In a robot vacuum cleaner, dirty air rises from a floating brush carrier into a lift-out dust bin. A seal must close the gap between them. Measure from the centre of the carrier's outlet, at its top face.

- The outlet is 16 mm fore and aft by 68 mm across. Its flat rim is 2.5 mm wide front and rear, 3.5 mm at the ends. The seal stays on this rim.
- The bin's flat underside is 13.5 mm up, with a 20 x 72 mm inlet over the outlet. The flat ends 14.8 mm forward, at the bin's rounded front edge. The bin lifts straight off and returns daily.
- The carrier tilts up by 6.5 degrees about an axis 64 mm ahead. The gap then closes to 5.5 mm at the rear edge, and the outlet moves 3 mm forward. The carrier must sink back by its own weight.
- Room: 18.5 mm to the rear, 19.7 mm forward, 46 mm to each side.
- Suction inside is 1,800 Pa. The air carries grit and hair.
- 1,000,000 a year.

A foam ring can't follow a gap that shrinks from 13.5 to 5.5 mm without pressing the carrier hard onto the floor. A bellows can. I mould it in soft EPDM, about 40 Shore A, which stands grit and flexing.

The foot matches the 16 x 68 mm outlet and is bonded to its rim. From there the wall goes out, in and out again, in three folds. Measured level it is 1.4 mm, which leaves 0.9 to 1 mm across the folds. Pressed flat they take under 4 mm, so the carrier reaches the end of its float first. The lip's land adds 1 mm in front, where the gap is still 7.3 mm.

The last fold flares into a free lip, 26 x 78 mm inside before its front run is widened. That is 3.2 mm outside the bin's inlet at the rear and the ends, to allow for the outlet's 3 mm of movement. It is moulded 0.5 mm too tall, so it touches at rest. Suction then lifts the flare against the bin: 810 mm² x 0.0018 N/mm² = 1.5 N. The fold below pulls the neck down with half its own load, 545 mm² x 0.0018 N/mm² = 1 N, so about 0.5 N is left to press the lip, besides the rubber's own spring. The bin needs no fastening to it.

In front the lip is widened inward into a flat land, 1 mm thick, from 10.3 to 14.6 mm forward. The bin's flat ends at 14.8 mm, and at full float the lip moves 3 mm forward. A lip only 1.4 mm wide would then cover 16.2 to 17.6 mm, wholly off the flat, and leak. The land covers 13.3 to 17.6 mm, so 1.5 mm of it stays on the flat from end to end. At rest it lies 0.3 mm outside the inlet.

At full float, outside air presses down on the 2.8 mm of land that overhangs the flat: 2.8 x 81 mm x 0.0018 N/mm² = 0.4 N. The front run is 78 mm of the lip's 208 mm, so its share of the suction's 0.5 N is only 0.2 N. There the suction then pulls the lip off the bin with about 0.2 N, and the seal relies on the rubber's own spring alone. The folds are then squeezed from 14 to 7.3 mm at the outlet's front edge. Whether they press hard enough must be tried on the first boots, at full float with the fan running.

Two jaws form the outside. The boot is stripped off its core, and its neck stretches by about 20% to pass the widest fold. The lip's opening is wider than the neck even at the land, so it passes too.

CAD program (FreeCAD, mm):

```python
"""Throat boot. A thin bellows of 40 Shore A, as moulded; it folds as the carrier floats, and the suction draws its lip against the bin.

The origin is the robot's centre at floor level, with z up and forward toward -x; the centre of the carrier's outlet, at its top face, lies at (-6, 0, 43.5).
"""

import math

import FreeCAD as App
import Part
from FreeCAD import Vector

THROAT_X = (-14, 2)
THROAT_Y = 34
THROAT_Z = 43.5
BOOT_WALL, BOOT_FOLDS, BOOT_PRELOAD = 1.4, (1, 6.5, 1, 5.2), 0.5  # the wall is taken level, and is 0.87 to 1 across a fold
LAND_REACH, LAND_T = 2.3, 1  # the lip's front land: its inner edge, ahead of the outlet's, and its thickness
BIN_SHELF = 57


def rect(x0, x1, y0, y1, z, r):
    """A level rectangular wire with rounded corners."""
    corners = [(x1 - r, y0 + r, -90), (x1 - r, y1 - r, 0), (x0 + r, y1 - r, 90), (x0 + r, y0 + r, 180)]
    arcs = []
    for cx, cy, start in corners:
        angles = [math.radians(start + turn) for turn in (0, 45, 90)]
        arcs.append([Vector(cx + r * math.cos(a), cy + r * math.sin(a), z) for a in angles])
    edges = []
    for previous, arc in zip([arcs[-1], *arcs[:-1]], arcs):
        edges.append(Part.LineSegment(previous[2], arc[0]).toShape())
        edges.append(Part.Arc(*arc).toShape())
    return Part.Wire(edges)


def boot_skin(by):
    """The bellows' face that lies by outside its inner one: out, in, and out again to the lip."""
    mouth = lambda reach, z: rect(THROAT_X[0] - reach, THROAT_X[1] + reach, -THROAT_Y - reach, THROAT_Y + reach, z, 1 + reach)
    foot = THROAT_Z + 1
    rise = (BIN_SHELF + BOOT_PRELOAD - foot) / 3
    folds = [mouth(reach + by, foot + k * rise) for k, reach in enumerate(BOOT_FOLDS)]
    return Part.makeLoft([mouth(by * 1.7, THROAT_Z), *folds], True, True)


def lip_land():
    """What the hollow leaves standing in front, so that a band of the lip stays on the bin's flat at full float."""
    top = BIN_SHELF + BOOT_PRELOAD
    return Part.makeBox(10 - LAND_REACH, 2 * (THROAT_Y + 10), LAND_T + 1,
                        Vector(THROAT_X[0] - 10, -THROAT_Y - 10, top - LAND_T))


hollow = boot_skin(0).cut(lip_land())
boot = boot_skin(BOOT_WALL).cut(hollow)

result = boot
Part.show(result)
```
